- A dummy flagman waves this staff with a flag on it, 30 times a minute. Datum: the outer face of the plug at the wrist.
- The plug's bore is 10.2 across and 32 deep. A 4 mm spring pin crosses it 16 inside the datum.
- The flag's cloth sleeve slides over the staff from 1 to 261 outside the datum.
- A nylon tie, 2.5 × 1, goes through sleeve and staff 16 outside the datum, turned 46° from the pin, anticlockwise seen from the tip.
- A vinyl cap for 10 mm tube covers the last 12.
- Load: a 0.1 kg flag and up to 20 N of wind, spread along it.
- Rain and sun; weight counts at the end of the arm.
- Yearly need: 1,200.

Weight out here loads the shoulder motor, so the staff is aluminium tube, 10 × 1.5, which slides into the plug with 0.2 to spare. 6061-T6 needs no coating outdoors.

Its length adds up from the neighbours: 32 in the plug, 1 of gap, 260 of flag and 12 for the cap make 305.

Two cross holes go through both walls. The 4 mm one, 16 from the inner end, takes the spring pin. The 3 mm one, at 48, takes the tie, and is turned 46° so that the flag hangs the right way.

That second hole is the weakest place. Wind gives 20 × 0.115 = 2.3 N m there, and at worst about 42 mm³ is left, so it sees some 55 MPa; the alloy yields above 240. Sawing and drilling are all it takes.

The part in OpenSCAD (millimetres):

```openscad
// Staff, along Z from its inner end at z = 0; the datum, the plug's outer face, is at z = 32.

$fn = 96;

CROSS_PIN = 4;
PLUG_DEEP = 32;
PLUG_PIN = 16;
STAFF_D = 10;
STAFF_WALL = 1.5;
STAFF_L = 305;
FLAG_TIE_HOLE = 3;
FLAG_TIE_AT = 15;
FLAG_START = 1;
FLAG_TURN = 46;  // from the pin's hole to the tie's, anticlockwise seen from the tip
eps = 0.01;

// Round bar along Y, for holes.
module across(d) {
    rotate([90, 0, 0])
        cylinder(d = d, h = 2 * STAFF_D, center = true);
}

module round_tube(d, wall, length) {
    difference() {
        cylinder(d = d, h = length);
        translate([0, 0, -eps])
            cylinder(d = d - 2 * wall, h = length + 2 * eps);
    }
}

STAFF_TIE = PLUG_DEEP + FLAG_START + FLAG_TIE_AT;

difference() {
    round_tube(STAFF_D, STAFF_WALL, STAFF_L);
    translate([0, 0, PLUG_DEEP - PLUG_PIN])
        across(CROSS_PIN);
    translate([0, 0, STAFF_TIE])
        rotate([0, 0, FLAG_TURN])
            across(FLAG_TIE_HOLE);
}
```
